The front end of a travelling arm on an open pipetting machine needs a support that hides little of the deck behind it and shows the machine's status. From the arm's centre line (x right, z up), the arm's end face is 52 wide and 116 high, with M4 threads at x 2, z ±31 and 3 mm pins at x 22, z ±31; at z -388 a foot plate is held by M4 screws from below at x ±16, and it finds its rail 67 behind the post's middle and 58 to its left. A 5 mm lamp at x 8, z 44 lights a window 29.6 wide and 3 thick, z 17 to 53, below which a 1.9 thick strip of the same width runs to a point at z -93; both are taped on, must not stand proud, and hide the arm's screws, and the post carries 150 N up or down (300 posts a year).

The load is small but acts off-centre, so the post needs thickness more than width. It is milled from 12 mm 6061 plate and coated white. Head and foot are 52 wide to match the arm and take the foot's screws. Between them it narrows to 36, which leaves more of the deck in view.

A recess 30 wide and 3.2 deep holds window and strip with 0.2 mm of play. The M4 heads are sunk 0.3 mm below its floor, so both can lie flat over them. The window is 3 thick and lies on tape of 0.1 to 0.2 mm, so in a recess only 3 deep it would stand proud by that much. At 3.2 it lies flush or up to 0.1 mm below the face. A 5.1 mm hole holds the lamp, and a 3.2 mm hole from behind lets a pin push the strip off to reach the lower screw.

The rail's offset bends the post with 150 N x 67 mm = 10 N m. The weakest place is just above the neck, where the recess is still at its full width. About 430 mm³ of section modulus remains there, which gives 23 MPa. The 58 mm to the left add about 3 MPa, and the sum is far below the alloy's yield.

The part in OpenSCAD (millimetres):

```openscad
// Post.

$fn = 96;

SHEET = 1.52;
BEND_R = 1.6;  // inside radius of the folds in the arm's sheet cover, whose corners the head's top matches
WIDE_CORNER = 9;
ARM_HALF_W = 26;
ARM_HALF_H = 58;
ARM_Y0 = -2;
INNER_PORTS = [[2, -31], [2, 31]];  // x, z
DOWEL_PORTS = [[22, -31], [22, 31]];
POST_Y0 = -14;
POST_HALF_W = 18;
POST_NECK = -80;
POST_FLARE = [-340, -362];
POST_BOTTOM = -388;
RECESS_HALF = 15;
RECESS_TOP = 53;
RECESS_SHOULDER = -77;
RECESS_TIP = -93;
RECESS_DEEP = 3.2;  // the window's 3, and up to 0.2 of tape under it
RECESS_R = 2.5;
LAMP_AT = [8, 44];  // x, z
PUSH_OUT = [3, -70];  // d of the pin that pushes the strip off, and z of its hole
POST_FOOT_T = 8;

// M4 screws
SCREW_D = 4;
PITCH = 0.7;
CORE = 3.3;
CLEARANCE = 4.5;
COUNTERBORE = 8;
POST_SCREW_GRIP = 4.5;
FOOT_SCREW_LENGTH = 16;

DOWEL_D = 3;
DOWEL_PROUD = 5;
SLIP = 0.02;

POST_T = ARM_Y0 - POST_Y0;
EPS = 0.01;

// A whole outline from its right half, which runs upward.
function mirrored(half) = concat(
    half,
    [for (i = [len(half) - 1 : -1 : 0]) if (half[i][0] != 0) [-half[i][0], half[i][1], half[i][2]]]
);

function unit(v) = v / norm(v);

// The points of the arc that rounds corner p, between its neighbours a and b.
function arc(a, p, b, r) =
    let (
        u = unit(a - p),
        v = unit(b - p),
        half = acos(u * v) / 2,
        centre = p + unit(u + v) * r / sin(half),
        from = p + u * r / tan(half) - centre,
        start = atan2(from[1], from[0]),
        turn = (u[0] * v[1] - u[1] * v[0] < 0 ? 1 : -1) * (180 - 2 * half),
        steps = ceil($fn * abs(turn) / 360)
    )
    [for (i = [0 : steps]) centre + r * [cos(start + turn * i / steps), sin(start + turn * i / steps)]];

// An outline of corners [u, v, corner radius].
module outline(corners) {
    n = len(corners);
    xy = [for (c = corners) [c[0], c[1]]];
    polygon([
        for (i = [0 : n - 1])
            each corners[i][2] > 0
                ? arc(xy[(i + n - 1) % n], xy[i], xy[(i + 1) % n], corners[i][2])
                : [xy[i]]
    ]);
}

// An outline in x and z, extruded from y0 to y1.
module prism(corners, y0, y1) {
    translate([0, y1, 0])
        rotate([90, 0, 0])
            linear_extrude(y1 - y0)
                outline(corners);
}

// A hole up from z = 0, with a 45 degree lead-in.
module bore(d, depth, lead_in = 0) {
    translate([0, 0, -EPS])
        cylinder(d = d, h = depth + EPS);
    if (lead_in > 0)
        translate([0, 0, -EPS])
            cylinder(r1 = d / 2 + lead_in + EPS, r2 = d / 2 - EPS, h = lead_in + 2 * EPS);
}

// Places holes on the post's rear face, running to the front.
module from_rear(points) {
    for (p = points)
        translate([p[0], ARM_Y0, p[1]])
            rotate([90, 0, 0])
                children();
}

// A blind tapped hole, with room for the screw's tip and for the tap.
module thread(engaged) {
    depth = ceil(2 * (engaged + 1.5 * PITCH + 0.1)) / 2;
    bore(SCREW_D, depth);
    bore(CORE, depth + ceil(3 * PITCH + 0.2) / 2);
}

side = [
    [ARM_HALF_W, POST_BOTTOM, 0],
    [ARM_HALF_W, POST_FLARE[1], 6],
    [POST_HALF_W, POST_FLARE[0], WIDE_CORNER],
    [POST_HALF_W, POST_NECK, WIDE_CORNER],
    [ARM_HALF_W, -ARM_HALF_H, 6],
    [ARM_HALF_W, ARM_HALF_H, BEND_R + SHEET]
];

recess = [
    [0, RECESS_TIP, RECESS_R],
    [RECESS_HALF, RECESS_SHOULDER, RECESS_R],
    [RECESS_HALF, RECESS_TOP, RECESS_R]
];

difference() {
    prism(mirrored(side), POST_Y0, ARM_Y0);
    prism(mirrored(recess), POST_Y0 - EPS, POST_Y0 + RECESS_DEEP);

    // screws to the arm, under the window and the inlay
    from_rear(INNER_PORTS) {
        bore(CLEARANCE, POST_T);
        translate([0, 0, POST_SCREW_GRIP])
            cylinder(d = COUNTERBORE, h = 8);
    }

    // 5 mm LED
    from_rear([LAMP_AT])
        bore(5.1, POST_T);

    // push-out pin
    from_rear([[0, PUSH_OUT[1]]])
        bore(PUSH_OUT[0] + 0.2, POST_T);

    // foot screws
    for (x = [-16, 16])
        translate([x, (POST_Y0 + ARM_Y0) / 2, POST_BOTTOM])
            thread(FOOT_SCREW_LENGTH - POST_FOOT_T);

    // holes that slip over the arm's dowels
    from_rear(DOWEL_PORTS)
        bore(DOWEL_D + SLIP, DOWEL_PROUD + 1.5, 0.3);
}
```
